- Drives the hollow input shaft of a reducer in a robot's wrist.
- Shaft seat: 45.05 mm across, with a sunk key 5 mm wide and 12 mm long that stands 2 mm proud. The shaft is a thin tube, because two more shafts run inside it.
- Pinion: module 2, 24 teeth, 18 mm long, 62 mm between centres.
- Room along the axis: 21 mm, between another turning wheel and a shoulder on the shaft.
- Torque at the pinion: 25 N m at peak, reversing; pitch-line speed up to 17 m/s, in oil.
- The shop cannot grind gear teeth.
- 1,500 a year.

Two times 62 over module 2, less 24, gives 38 teeth and an 80 mm tip circle.

I make the wheel 16 mm wide, a plain disc without a hub. That is 1 mm inside the pinion at each end, so the full face always meshes, and it leaves 5 mm of the axial room free. The tooth load is 25 / 0.024 = 1.04 kN, roughly 100 MPa in bending at the pinion's weaker teeth, so more width would buy nothing.

The 45 mm bore is a firm press on the seat, 0.05 mm tight, which centres the wheel and holds it against the shoulder. At about 38 MPa and a friction of 0.1 it carries some 170 N m. The peak is 40 N m, or 1.8 kN at the bore, so the key is only a safeguard. Above the 2.3 mm keyway 10.7 mm of rim remain under the tooth roots.

In 16MnCr5 the teeth are hobbed, case hardened and superfinished. Each is thinned by 0.1 mm so that distortion cannot close the mesh. The bore is ground last.

CAD program (FreeCAD, mm):

```python
"""A4 wheel."""

import FreeCAD as App
import Part
from FreeCAD import Vector
from math import acos, cos, pi, radians, sin, tan

KEY_W = 5
KEY_WAY = 2.3
WHEEL_T = 16

module = 2
teeth = 38
backlash = 0.1
addendum = 1
bore = 45
edge = 0.5

tip_d = module * (teeth + 2 * addendum)
pitch_r = module * teeth / 2


def half_tooth(r):
    """Half the angle that a 20 degree involute tooth takes at radius r."""
    def involute(radius):
        angle = acos(min(1, pitch_r * cos(radians(20)) / radius))
        return tan(angle) - angle
    return (pi * module / 2 - backlash) / (2 * pitch_r) + involute(pitch_r) - involute(r)


def toothed(tip, z):
    """The section of a spur gear at height z, with a tooth on +x."""
    root = pitch_r - 1.25 * module
    foot = max(root, pitch_r * cos(radians(20)))
    middle = foot + (tip / 2 - foot) * 0.45
    edges, step = [], 2 * pi / teeth

    def at(r, side, tooth):
        angle = tooth * step + side * half_tooth(r)
        return Vector(r * cos(angle), r * sin(angle), z)

    for k in range(teeth):
        edges += [
            Part.LineSegment(at(root, -1, k), at(foot, -1, k)).toShape(),
            Part.Arc(at(foot, -1, k), at(middle, -1, k), at(tip / 2, -1, k)).toShape(),
            Part.Arc(at(tip / 2, -1, k), at(tip / 2, 0, k), at(tip / 2, 1, k)).toShape(),
            Part.Arc(at(tip / 2, 1, k), at(middle, 1, k), at(foot, 1, k)).toShape(),
            Part.LineSegment(at(foot, 1, k), at(root, 1, k)).toShape(),
            Part.LineSegment(at(root, 1, k), at(root, -1, (k + 1) % teeth)).toShape(),
        ]
    return Part.Face(Part.Wire(edges))


# Half section of the blank (radius, z), with its edges chamfered
outline = [
    (tip_d / 2 - edge, 0),
    (tip_d / 2, edge),
    (tip_d / 2, WHEEL_T - edge),
    (tip_d / 2 - edge, WHEEL_T),
    (bore / 2 + edge, WHEEL_T),
    (bore / 2, WHEEL_T - edge),
    (bore / 2, edge),
    (bore / 2 + edge, 0),
]
points = [Vector(r, 0, z) for r, z in outline]
half = Part.Face(Part.makePolygon(points + points[:1]))

# The seam of the revolution lies in a tooth gap and in the keyway
half.rotate(Vector(0, 0, 0), Vector(0, 0, 1), 180 / teeth)
blank = half.revolve(Vector(0, 0, 0), Vector(0, 0, 1), 360)

keyway = Part.makeBox(bore / 2 + KEY_WAY, KEY_W, WHEEL_T + 2, Vector(0, -KEY_W / 2, -1))
gear = toothed(tip_d + 0.2, -1).extrude(Vector(0, 0, WHEEL_T + 2))

result = blank.cut(keyway).common(gear)
Part.show(result)
```
